Please design the adjustable lower support for the coil spring of a car's shock absorber. It runs on the outside thread, M52 x 1.5, of the damper's zinc-plated steel tube, and is turned by hand with a hook spanner to set preload.

Taking the face under the spring as zero: an acetal washer, 62 x 83 and 2 thick, lies on it, and on that the spring, 62 in bore and 82 outside, with a flat ground end. The spring must stay centred. From below, a lock ring 72 across is jammed against the part.

At full bump the spring presses with 6.1 kN. The place is wet, salty and gritty, and the owner will turn the part several times a season. 1,200 a year.

A threaded collar with a spigot does both jobs. It is turned from 6061 bar and left bright, and the spanner notches are milled. Dry, its bare thread would corrode against the steel tube in salt water and seize. The tube's thread therefore gets anti-seize paste at assembly, and the owner must brush it clean and paste it again each time before turning the part. The paste is a copper-free one, as copper would attack the aluminium in salt water.

The spigot is 61 mm across, 0.5 mm clear of the spring all round, and 8 mm high: 2 through the washer and 6 into the coils. Its edge is chamfered so the spring finds it.

The collar is 82 mm across, as wide as the spring, and 7 mm thick. The spring's mean circle stands 5.5 mm outside the spigot, so the collar bends at its root with 6 × 6,106 × 5.5/(π × 61 × 7²) = 21 MPa.

Eight notches, 10.5 wide and 4 deep, give the spanner a new hold every 45°. They end at 74 mm diameter, outside the spring's mean circle of 72. Their 1.5 mm corners suit the cutter. The thread runs through collar and spigot, 15 mm in all, which keeps the perch square on the tube.

CAD program (FreeCAD, mm):

```python
"""Perch."""

import FreeCAD as App
import Part
from FreeCAD import Vector

EDGE = 0.5  # broken edge
SPRING_BORE = 62
SPIGOT_D, SPIGOT_H = SPRING_BORE - 1, 8
PERCH_D = 82
COLLAR_T = 7
NOTCHES = 8
NOTCH_W = 10.5
NOTCH_H = 4
NOTCH_R = 1.5
BODY_D = 52  # thread M52 x 1.5, runs in copper-free anti-seize paste


def notched(d):
    """A collar with notches for a hook spanner."""
    collar = Part.makeCylinder(d / 2, COLLAR_T, Vector(0, 0, -COLLAR_T))
    collar = collar.makeChamfer(EDGE, [e for e in collar.Edges if isinstance(e.Curve, Part.Circle)])
    notch = Part.makeBox(
        2 * NOTCH_H, NOTCH_W, COLLAR_T, Vector(d / 2 - NOTCH_H, -NOTCH_W / 2, -COLLAR_T)
    )
    upright = [e for e in notch.Edges if e.BoundBox.ZLength > COLLAR_T / 2]
    notch = notch.makeFillet(NOTCH_R, upright)  # corners take the cutter's radius
    notches = [
        notch.rotated(Vector(0, 0, 0), Vector(0, 0, 1), i * 360 / NOTCHES) for i in range(NOTCHES)
    ]
    return collar.cut(notches)


spigot = Part.makeCylinder(SPIGOT_D / 2, SPIGOT_H)
spigot = spigot.makeChamfer(1, [e for e in spigot.Edges if e.BoundBox.ZMin > SPIGOT_H / 2])

bore = Part.makeCylinder(BODY_D / 2, COLLAR_T + SPIGOT_H + 2, Vector(0, 0, -COLLAR_T - 1))
perch = notched(PERCH_D).fuse(spigot).cut(bore).removeSplitter()

result = perch
Part.show(result)
```
